- Backbone of a vacuum lifter's cup frame: it carries two crossbars with two cups each.
- Datum: beam's centre; x along it, z toward the glass; mm.
- Hub: a Ø152 flange behind the middle.
- Crossbars: on sleeves 52.4 square inside, set by hand at x = 255, 355, 455 or 555 on either side. A sleeve reaches 80 further out.
- Lock: a Ø7 point, 58 outboard of the crossbar. It enters from +y on the +x half and from −y on the other.
- The sleeves must not slide off the ends.
- Cups: 42.5 outboard of their crossbar. The glass is 225 ahead of the beam's axis.
- Load: a 600 kg pane, upright or flat, half on each crossbar.
- Length: 1,700 at most. Outdoors; 60 a year.

A sliding sleeve calls for a straight tube of constant section. S355 tube, 50.8 mm square, fits the sleeves with 0.8 mm of play a side and is sawn to 1,480 mm.

The wall follows from the widest setting. Half the pane, 2,943 N, then acts 597 mm out, or 521 mm beyond the flange: 1.53 kN·m. With a 4.8 mm wall the section modulus is about 11.3 cm³, so the tube bends with 136 MPa. An upright pane also twists it with 2,943 × 0.225 = 662 N·m, about 33 MPa. Together that is near 150 MPa, under half of yield.

Each half has four 7.2 mm index holes, from x = 313 to 613, in one wall only, on the side where the lock enters. A 9 mm hole, 18 mm from each end, takes a bolt that stops the sleeve. The beam is drilled in a jig, welded to its flange and zinc-plated.

CAD program (build123d, mm):

```python
"""Main beam."""

from build123d import *

EDGE_BREAK = 0.3  # on the cut edges that a hand meets, where a piece is too large to tumble
CLEAR = {3: 3.4, 6: 6.6, 8: 9, 10: 11, 12: 13.5}
SIDES = (-1, 1)  # left, right
BEAM = 50.8
BEAM_L = 1480
CROSSBAR_X = 355
END_BOLT = 18
KNOB_X = 58
INDEX_HOLE, INDEX_STEPS = 7.2, (-100, 0, 100, 200)  # for the dog points of the star knobs


def facing(point, way):
    """At the point, with z along way."""
    return Plane(point, z_dir=way).location


def hollow_section(width, height, wall, radius):
    with BuildSketch() as sketch:
        RectangleRounded(width, height, radius)
        RectangleRounded(width - 2 * wall, height - 2 * wall, radius - wall, mode=Mode.SUBTRACT)
    return sketch.sketch


def drum(diameter, start, end, mode=Mode.ADD):
    axis = Vector(end) - Vector(start)
    with Locations(facing(start, axis)):
        Cylinder(diameter / 2, axis.length, align=(Align.CENTER, Align.CENTER, Align.MIN), mode=mode)


def bore(diameter, start, end):
    drum(diameter, start, end, Mode.SUBTRACT)


def sawn_ends(tube, axis):
    faces = tube.faces().sort_by(axis)
    return faces[0].edges() + faces[-1].edges()


BEAM_TUBE = (BEAM, BEAM, 4.8, 8)

with BuildPart() as beam:
    extrude(Plane.YZ * hollow_section(*BEAM_TUBE), BEAM_L / 2, both=True)
    chamfer(sawn_ends(beam, Axis.X), EDGE_BREAK)
    for s in SIDES:
        bore(CLEAR[8], (s * (BEAM_L / 2 - END_BOLT), -BEAM, 0), (s * (BEAM_L / 2 - END_BOLT), BEAM, 0))
        for x in (s * (CROSSBAR_X + KNOB_X + step) for step in INDEX_STEPS):
            bore(INDEX_HOLE, (x, 0, 0), (x, s * BEAM, 0))

result = beam.part
```
